When the cleaning robot is lifted off an array, its low end must stand on the ground without the bristles touching. Design the leg that folds down for this.

It sits flat behind a 3 mm end plate. The plate has a 6 mm pivot hole 30 mm above the glass plane, and 5.3 mm locking holes 16 mm above and 16 mm below that. The working bristles reach 10 mm below the glass plane and should clear level ground by at least 5 mm. Folded up, the leg must stay at least 10 mm above the glass. It has to lock in both positions and be worked by hand without tools. Each leg carries 140 N, with up to 70 N sideways at the tip as the robot is shoved about on wet ground. 40 a year.

The leg turns on an 8 mm shoulder screw whose M6 end fits the plate's pivot hole. A spring plunger with a 5 mm pin drops into either locking hole, so half a turn takes the leg from up to down.

From pivot to tip it is 48 mm, so the tip stands 18 mm below the glass plane and the bristles clear the ground by 8 mm. Folded up, its round pivot end stays 20 mm above the glass.

I cut it from 10 mm 6061-T6 plate as a 20 mm wide bar with round ends. The pivot hole is 8.1 mm. The plunger's M10 x 1 hole, 16 mm away, gets 10 mm of thread and leaves 5 mm of metal on each side. The 70 N at the tip puts 70 x 48 / 16 = 210 N on the pin, about 11 MPa in shear. The leg itself bends at about 4 MPa beside the plunger.

The part in build123d (millimetres):

```python
"""Foot. A plunger locks it up or down behind the end plate. It is drawn folded up: the origin is the pivot, 30 above the glass, y points up to the tip, and z = 0 is the face toward the plate. Off the array the robot stands on two feet and its two lowered guide rods, and the brushes keep their setting."""

from build123d import *

FOOT = (48, 20, 10)
FOOT_LOCK = 16
SLIDE_HOLE = 8.1
PLUNGER_THREAD = (10, 1, 10)

reach, width, t = FOOT
with BuildPart() as foot:
    with BuildSketch():
        SlotCenterPoint((0, (reach - width / 2) / 2), (0, 0), width)
        Circle(SLIDE_HOLE / 2, mode=Mode.SUBTRACT)
        with Locations((0, FOOT_LOCK)):
            Circle(PLUNGER_THREAD[0] / 2, mode=Mode.SUBTRACT)
    extrude(amount=t)

result = foot.part
```
